- Job: the visible front panel of a robot vacuum's station, between the robot's garage and the dirt bays. The suction hose must show.
- Datum: x from the station's middle, z from the floor, y backward from the bay liner's front face.
- Shell opening: 337.7 mm wide at z = 179, widening 0.5° on each side downward. The shell's face is at y = -3.6.
- Top edge: z = 179, against the liner's flange at y = 0. Below: garage arch, top at z = 119.5, 349 wide, corners R24.
- Hose: 32 mm outside, axis at y = 13.5. It comes down at x = -76, runs level at z = 147.5 and leaves downward at x = 45; bends R24. Its lower end swings 2 mm backward.
- Four garage tabs with 3.5 mm slots at x = ±114 and ±152, z = 140; front faces at y = 10.7.
- Room behind the hose: to y = 35. Garage roof edge at y = 5.5; the hose passes down through a notch in the roof, from x = 16 to 74 and back to y = 35.
- Household use, 60,000 a year.

The panel has to look clean and give the hose a bed without hiding it. I mould it in ABS, because panel, channel and fixings then come out as one piece.

The plate is 2.5 mm thick and stands about 1 mm behind the shell's face, with 0.3 mm of gap at each side. Its lower edge follows the garage arch.

The hose lies in an open S-shaped channel. Its sides flare by 20°, so the mould forms it straight from the front, without a slide. They leave 1 mm beside the hose. The floor lies 3 mm behind it, because the lower end swings back by 2. Channel walls are 2 mm.

Four bosses reach back to the garage's tabs, so the screws go in from behind and none shows. Their walls are 2.3 mm thick at the foot, on a 2.5 mm plate where about 1.5 mm is usual, and set straight on it they would leave sink marks on the front. So each pilot hole goes 0.8 mm into the plate, and a groove as deep and 1.5 mm wide runs round each boss's foot. The largest ball that fits into the foot is then 2.5 mm across, as in the plate beside it, and not 3.0 mm. A 1.5 mm ledge along the lower edge runs back to the garage and closes the 5.5 mm gap there. It runs level to x = ±168.5, for if it ended at ±150, 19 mm of the gap would stay open at each corner. The plate reaches below the ledge, most of all at the corners, so a 2 mm one would leave sink marks on the front too.

CAD program (build123d, mm):

```python
"""Fascia. The panel under the bays. The hose lies in an open channel so that it shows.
Here y is 92.5 more than in the brief: the bay liner's front face is at y = BAY_FRONT."""

import math
from collections import namedtuple
from build123d import *

def both(*places):
    """Each place and its twin across the middle."""
    return [(side * x, *rest) for x, *rest in places for side in (1, -1)]


DRAFT = 0.6
WALL = 2
Screw = namedtuple("Screw", "d length head head_h pilot clear boss")
BIG = Screw(2.9, 9.5, 5.5, 2.4, 2.3, 3.3, 6.4)  # thread-forming pan head screw 2.9 x 9.5
TOWER_Z = (4, 391)
TOWER_DRAFT = 0.5
OPENING_W = 334
BAY_FRONT = 92.5
FASCIA_Y, FASCIA_Z, GARAGE_W, GARAGE_CORNER = 90, (119.5, 179), 352, 24
RAMP_FRONT = -150
RAMP_W = (352, 370)
RAMP_NOSE = 3
RAMP_SLOPE = 2
KERB_H = 5
HOSE_D = 32
HOSE_Y = 106
HOSE_X = (-76, 45)
HOSE_Z = (179.5, 147.5, 116)
HOSE_BEND = 24
CHANNEL_BACK, CHANNEL_FLARE, CHANNEL_PLAY = HOSE_Y + HOSE_D / 2 + 3, 20, 1  # the hose's lower end swings back by 2
GARAGE_FRONT = 98
TAB_Y = 103
FASCIA_SCREWS = both((152, 140), (114, 140))
CUT = Mode.SUBTRACT
FRONT = Plane.XZ  # sketch in x and z; its offsets are -y


def run(height, angle=DRAFT):
    return height * math.tan(math.radians(angle))


def rect(x0, x1, y0, y1, r=0):
    with BuildSketch() as sketch:
        with Locations(((x0 + x1) / 2, (y0 + y1) / 2)):
            if r:
                RectangleRounded(abs(x1 - x0), abs(y1 - y0), r)
            else:
                Rectangle(abs(x1 - x0), abs(y1 - y0))
    return sketch.sketch


def disc(d, *places):
    with BuildSketch() as sketch:
        with Locations(*(places or [(0, 0)])):
            Circle(d / 2)
    return sketch.sketch


def poly(*corners):
    """A polygon; a third number rounds that corner."""
    with BuildSketch() as sketch:
        with BuildLine():
            Polyline([c[:2] for c in corners], close=True)
        make_face()
        for x, y, *radius in corners:
            if radius:
                fillet(sketch.vertices().sort_by_distance((x, y, 0))[0], radius[0])
    return sketch.sketch


def merged(*sketches, less=(), within=None):
    with BuildSketch() as sketch:
        for one in sketches:
            add(one)
        for one in less:
            add(one, mode=CUT)
        if within:
            add(within, mode=Mode.INTERSECT)
    return sketch.sketch


def drafted(sketch, start, end, lean=DRAFT, on=Plane.XY, r=0):
    """Extrudes a sketch, or a list of them, from start to end; its sides lean in by the draft, and r rounds the edges at its end."""
    plane, way = on.offset(start), on.z_dir * math.copysign(1, end - start)
    solids = []
    for face in [f for one in (sketch if isinstance(sketch, list) else [sketch]) for f in one.faces()]:
        solid = Solid.extrude(plane * face, way * abs(end - start))
        if lean:
            sides = [f for f in solid.faces() if abs(f.normal_at().dot(way)) < 0.5]
            solid = solid.draft(sides, Plane(plane.origin, z_dir=way), lean)
        solids.append(solid.fillet(r, solid.faces().sort_by(Axis(plane.origin, way))[-1].edges()) if r else solid)
    return solids


def pad(sketch, start, end, lean=DRAFT, on=Plane.XY, r=0):
    add(drafted(sketch, start, end, lean, on, r))


def pocket(sketch, start, end, lean=DRAFT, on=Plane.XY, r=0):
    add(drafted(sketch, start, end, lean, on, r), mode=CUT)


def inside_corners(some):
    """Those of these edges in which two faces of the piece meet in a sharp inside corner."""
    some, sides = set(some), {}
    for face in faces():
        for edge in face.edges():
            if edge in some:
                sides.setdefault(edge, []).append((face.normal_at(edge @ 0.5), edge % 0.5))
    return ShapeList(edge for edge, pair in sides.items() if len(pair) == 2 and pair[0][0].cross(pair[1][0]).dot(pair[0][1]) < -0.7)


def blend(r, level, on=Plane.XY, select=Select.LAST):
    """Fillets the root of the last feature, where it stands on the face at this level."""
    fillet(inside_corners(edges(select).filter_by(lambda edge: abs((edge @ 0.5 - on.origin).dot(on.z_dir) - level) < 0.01)), r)


def bosses(places, root, top, screw=BIG, depth=None, on=Plane.XY, r=0):
    """Screw bosses with their pilot holes, which end at the root unless a depth is given; r fillets the root."""
    depth = depth or abs(top - root)
    pad(disc(screw.boss, *places), top, root, -DRAFT, on)
    if r:
        blend(r, root, on)
    pocket(disc(screw.pilot, *places), top, top + math.copysign(depth, root - top), on=on)


def opening_half(z):
    """Half the width of the shell's open front, which widens downward for draft."""
    return OPENING_W / 2 + run(TOWER_Z[1] - z, TOWER_DRAFT)


def ramp_height(y):
    return RAMP_NOSE + run(y - RAMP_FRONT, RAMP_SLOPE)


def garage_mouth():
    """The opening that the robot backs into, with the notches for the ramp's kerbs."""
    top, kerb = FASCIA_Z[0], ramp_height(GARAGE_FRONT) + KERB_H + 0.4
    half = [(GARAGE_W / 2 - 1.5, top, GARAGE_CORNER), (GARAGE_W / 2 + 2, kerb), (RAMP_W[1] / 2 + 0.4, kerb), (RAMP_W[1] / 2 + 1, TOWER_Z[0], 8), (RAMP_W[1] / 2 + 14, TOWER_Z[0] - 0.2), (RAMP_W[1] / 2 + 14, 0)]
    return poly(*half, *[(-x, *rest) for x, *rest in reversed(half)])


def hose_band(half):
    """The S of the hose, seen from the front, this far to each side of its middle."""
    (x0, x1), z = HOSE_X, HOSE_Z[1]
    tight = max(HOSE_BEND - half, 0.5)
    return poly((x0 - half, 215), (x0 - half, z - half, HOSE_BEND + half), (x1 - half, z - half, tight), (x1 - half, 85),
                (x1 + half, 85), (x1 + half, z + half, HOSE_BEND + half), (x0 + half, z + half, tight), (x0 + half, 215))


def channel_mouth():
    return (HOSE_D / 2 + CHANNEL_PLAY) / math.cos(math.radians(CHANNEL_FLARE)) + run(HOSE_Y - FASCIA_Y, CHANNEL_FLARE)


def hose_channel():
    return drafted(hose_band(channel_mouth()), -FASCIA_Y, -CHANNEL_BACK, CHANNEL_FLARE, FRONT)


z0, z1 = FASCIA_Z
back, flare, mouth = CHANNEL_BACK, CHANNEL_FLARE, channel_mouth()
outline = merged(poly((opening_half(z1) - 0.3, z1), (-opening_half(z1) + 0.3, z1), (-opening_half(90) + 0.3, 90), (opening_half(90) - 0.3, 90)), less=[garage_mouth()])
with BuildPart() as fascia:
    pad(hose_band(mouth - run(1, flare) + 0.3), -FASCIA_Y - 1 - WALL / math.sin(math.radians(flare)) + 0.8, -back - WALL, flare, FRONT)
    pad(hose_band(mouth + 2.1), -FASCIA_Y - 1, -FASCIA_Y - 7, flare, FRONT)
    pad(outline, -FASCIA_Y, -BAY_FRONT, 1, FRONT)
    pad(rect(-168.5, 168.5, z0 + 0.5, z0 + WALL), -BAY_FRONT, -GARAGE_FRONT + 0.2, 1, FRONT)  # the ledge: thin, for the plate reaches below it
    add(drafted(outline, -FASCIA_Y, -back - 5, 1, FRONT), mode=Mode.INTERSECT)
    add(hose_channel(), mode=CUT)
    # The bosses stand in shallow wells, so that their feet leave no sink marks on the front
    foot = -BAY_FRONT + 0.8
    pocket(disc(BIG.boss + 3.2, *FASCIA_SCREWS), -BAY_FRONT, foot, on=FRONT)
    bosses(FASCIA_SCREWS, foot, -TAB_Y - 0.15, on=FRONT)

result = fascia.part
```
